Turning either of two knobs must raise and lower a microscope's head through this shaft and a brass rack. One turn should give about 22 mm.

Take the shaft's middle as datum. The rack has module 0.5 and a 20 degree pressure angle, is 6 mm wide and centred there, and its tips lie 3.15 mm from the shaft's axis. Two brass bushes with 5 mm bores run from 4.05 to 23.05 mm on either side. The shaft is put in from the side, through a 9 mm bore in the arm, before the second bush.

Each knob has a brass hub with a 4.45 mm bore, from 30.5 to 36 mm. It must not slip, and an M2.5 screw on the axis holds the knob on. The finger's force is limited to 20 N at a radius of 17.5 mm. Indoor use, light grease, 10,000 a year.

Fourteen teeth of module 0.5 move the rack π x 0.5 x 14 = 22 mm a turn. So few teeth would be undercut at the root, so the profile is shifted outward by 0.3 module.

The pinion then measures 8.3 mm and passes through the 9 mm bore. With 16 teeth it would be 9.3 mm and would not. It is 7 mm wide, which leaves 0.55 mm to each bush.

Pinion and shaft are one piece, turned from stainless steel 420 and then hobbed. No joint between them has to carry the torque of 20 x 17.5 = 350 N mm, which puts 350 / 3.5 = 100 N on the teeth. Steel also runs well on the brass of rack and bushes. The tooth roots lie at 6.05 mm, above the 4.96 mm journals, so the hob runs out freely.

The journals have 0.04 mm of play. Both ends are knurled to 4.5 mm, so they bite into the 4.45 mm hubs, and are tapped M2.5, 5.5 mm deep.

The part in build123d (millimetres):

```python
"""Pinion shaft."""

from math import acos, cos, degrees, pi, radians, tan
from build123d import *

SIDES = (1, -1)  # right, left
UP = (Align.CENTER, Align.CENTER, Align.MIN)
DOWN = (Align.CENTER, Align.CENTER, Align.MAX)
PITCH = {1.6: 0.35, 2: 0.4, 2.5: 0.45, 3: 0.5, 4: 0.7}
MODULE, TEETH, SHIFT, BACKLASH = 0.5, 14, 0.3, 0.04
PINION_W = 7
SHAFT_D = 5
KNURL_D = 4.5
KNOB_X = 30.5
KNOB_HUB = 5.5


def slope(angle):
    return tan(radians(angle))


def profile(*points):
    """A lathe profile of (r, z); a third number breaks that corner by so much."""
    out = []
    for before, p, after in zip((points[-1], *points), points, (*points[1:], points[0])):
        here = Vector(*p[:2])
        out += [tuple(here + (Vector(*q[:2]) - here).normalized() * p[2])[:2] for q in (before, after)] if len(p) > 2 else [p]
    return out


SHAFT_END, SHAFT_R, PINION_R = KNOB_X + KNOB_HUB, SHAFT_D / 2 - 0.02, MODULE * (TEETH / 2 + SHIFT + 1)
HALF_SHAFT = [(PINION_R, PINION_W / 2), (SHAFT_R, PINION_W / 2), (SHAFT_R, KNOB_X - 0.3), (KNURL_D / 2, KNOB_X - 0.3), (KNURL_D / 2, SHAFT_END, 0.3), (0, SHAFT_END)]
SHAFT = profile(*[(r, -z, *edge) for r, z, *edge in HALF_SHAFT[::-1]], *HALF_SHAFT)  # both ends are knurled for the knobs


def turn(points, mode=Mode.ADD):
    """Revolves a profile of (r, z) in the part in hand."""
    with BuildSketch(Plane.XZ) as section:
        Polygon(*points, align=None)
    revolve(section.sketch, Axis.Z, mode=mode)


def drill(places, d, depth, tap=None, tap_depth=None):
    """Drills down from each place, as seen along its z; a tapped hole stands at its major diameter."""
    with Locations(*places):
        Cylinder(d / 2, depth, align=DOWN, mode=Mode.SUBTRACT)
        with Locations(Pos(0, 0, -depth) * Rot(180, 0, 0)):
            Cone(d / 2, 0, 0.3 * d, align=UP, mode=Mode.SUBTRACT)
        if tap:
            Cylinder(tap / 2, tap_depth, align=DOWN, mode=Mode.SUBTRACT)


def tapped(places, m, depth):
    drill(places, m - PITCH[m], depth + 1.6 * PITCH[m], m, depth)


pitch_r = MODULE * TEETH / 2
base_r, root_r = pitch_r * cos(radians(20)), PINION_R - 2.25 * MODULE
involute = lambda r: tan(acos(base_r / r)) - acos(base_r / r)
half = lambda r: degrees((MODULE * (pi / 2 + 2 * SHIFT * slope(20)) - BACKLASH) / (2 * pitch_r) + involute(pitch_r) - involute(max(r, base_r)))
at = lambda r, a: Vector(r, 0).rotate(Axis.Z, a)
with BuildPart() as shaft:
    turn(SHAFT)
    with BuildSketch() as gap:
        with BuildLine():
            for s in SIDES:
                flank = ThreePointArc(*[at(r, s * (180 / TEETH - half(r))) for r in (base_r, (base_r + PINION_R) / 2, PINION_R + 0.05)])
                Polyline((root_r, 0), at(root_r, s * (180 / TEETH - half(root_r))), flank @ 0)
                Line(flank @ 1, (PINION_R + 1, 0))
        make_face()
    with BuildSketch():
        with PolarLocations(0, TEETH):
            add(gap.sketch)
    extrude(amount=PINION_W / 2, both=True, mode=Mode.SUBTRACT)
    tapped([Rot(0, a, 0) * Pos(0, 0, SHAFT_END) for a in (0, 180)], 2.5, 5.5)

result = shaft.part
```
